The air cap of a spray gun is held by a ring that the operator turns by hand, often in gloves.
- Datum: front face of the cap's flange; distances run rearward.
- Cap: flange 36 mm across, from 0 to 1.5 mm; ahead of it the cap is 32.6 mm across.
- A slip ring, 35.8 mm outside, 32.9 inside and 1 mm thick, lies ahead of the flange.
- A sprung clip of 1 mm wire behind the flange must keep the cap in the ring when both are off the gun.
- Gun: M38x1 outside thread from 9.5 to 16.5 mm, then a 36.5 mm neck.
- Air at 7 bar pushes the cap forward with 600 N.
- A quarter turn must free the cap to rotate.
- Outside limit: 50 mm.
- Paint and thinner get on it.
- Yearly need: 2,000.

A light ring with low stress can be aluminium. It is turned from 6061-T6, its flutes are milled, and chrome plating protects it from cleaning.

The front lip is 1.5 mm thick. Under 600 N it sees 600 / (3.14 x 36.2 x 1.5) = 3.5 MPa of shear. Its mouth is 33 mm, 0.2 mm clear of the cap all round. The 36.2 mm bore behind it guides the flange. A groove of 37 mm diameter and 1.3 mm width starts 0.2 mm behind the flange and takes the clip.

The M38 thread is 11 mm long behind a 2 mm relief, so it covers the gun's whole thread. The tail is 41 mm across, 1.5 mm of wall over the thread.

For grip there is a 42.5 mm band with 18 flutes. They are tilted 3°, up to 0.7 mm deep at the rear and fading toward the front. At the rear they run out over the smaller tail.

The part in CadQuery (millimetres):

```python
"""Retaining ring, from its front face, which lies 2.5 mm ahead of the front of the cap's flange; Z runs rearward.

CAP_X and RING_X are places on the gun, counted from a point farther back.
"""

import math

import cadquery as cq

FINE = 1  # the pitch of the ring's thread
RING_THREAD = 38
RELIEF = 2
RELIEF_OVER = 0.2
EDGE = 0.3
THREAD_LEAD = 0.7
CAP_X = -60.5
CAP_FLANGE = 16
RING_X, RING_LENGTH, RING_NOSE_D, RING_NOSE_ROUND, RING_BAND_D, RING_TAIL_D, RING_MOUTH_D = -47, 21, 40, 2, 42.5, 41, 33
RING_BAND_FROM, RING_BAND_TO, RING_BAND_EDGE = 5.8, 16, 0.8
RING_FLUTES, RING_FLUTE_D, RING_FLUTE_DEEP, RING_FLUTE_SLANT, RING_FLUTE_END = 18, 6.35, 0.7, 3, 16.6
RING_FLUTE_AT = (RING_BAND_D + RING_FLUTE_D) / 2 - RING_FLUTE_DEEP
SLIP_T = 1
RING_BORE = 36.2
RING_RELIEF = 8
RING_LIP = CAP_X + CAP_FLANGE - SLIP_T - RING_X
CLIP_GROOVE = (37, 4.2, 1.3)
RING_INSIDE = [
    (RING_MOUTH_D, 0), (RING_MOUTH_D, RING_LIP), (RING_BORE, RING_LIP), (RING_BORE, RING_RELIEF - EDGE), (RING_THREAD - FINE, RING_RELIEF),
    (RING_THREAD - FINE, RING_LENGTH - THREAD_LEAD), (RING_THREAD - FINE + 2 * THREAD_LEAD, RING_LENGTH)]
RING_GROOVE = (RING_THREAD + RELIEF_OVER, RING_RELIEF, RELIEF)

outside = (
    cq.Workplane("XZ")
    .lineTo(RING_NOSE_D / 2 - RING_NOSE_ROUND, 0)
    .tangentArcPoint((RING_NOSE_D / 2, RING_NOSE_ROUND), relative=False)
    .lineTo(RING_NOSE_D / 2, RING_BAND_FROM)
    .lineTo(RING_BAND_D / 2 - RING_BAND_EDGE, RING_BAND_FROM)
    .lineTo(RING_BAND_D / 2, RING_BAND_FROM + RING_BAND_EDGE)
    .lineTo(RING_BAND_D / 2, RING_BAND_TO)
    .lineTo(RING_TAIL_D / 2, RING_BAND_TO + EDGE)
    .lineTo(RING_TAIL_D / 2, RING_LENGTH - EDGE)
    .lineTo(RING_TAIL_D / 2 - EDGE, RING_LENGTH)
    .lineTo(0, RING_LENGTH)
    .close()
    .revolve(360, (0, 0, 0), (0, 1, 0))
)
inside = (
    cq.Workplane("XZ")
    .polyline([(0, 0), *[(d / 2, at) for d, at in RING_INSIDE], (0, RING_LENGTH)])
    .close()
    .revolve(360, (0, 0, 0), (0, 1, 0))
)
ring = outside.cut(inside)

thread = (RING_THREAD, RING_RELIEF, RING_LENGTH - RING_RELIEF)
for d, start, width in (thread, CLIP_GROOVE, RING_GROOVE):
    ring = ring.cut(cq.Workplane("XY", origin=(0, 0, start)).circle(d / 2).extrude(width))

slant = math.radians(RING_FLUTE_SLANT)
flute = (
    cq.Workplane(cq.Plane((0, 0, 0), (0, 1, 0), (math.sin(slant), 0, -math.cos(slant))))
    .circle(RING_FLUTE_D / 2)
    .extrude(RING_FLUTE_END)
    .val()
)
flutes = (
    cq.Workplane("XY", origin=(0, 0, RING_FLUTE_END))
    .polarArray(RING_FLUTE_AT, 180 / RING_FLUTES, 360, RING_FLUTES)
    .eachpoint(lambda loc: flute.moved(loc), useLocalCoordinates=True)
)

result = ring.cut(flutes)
```
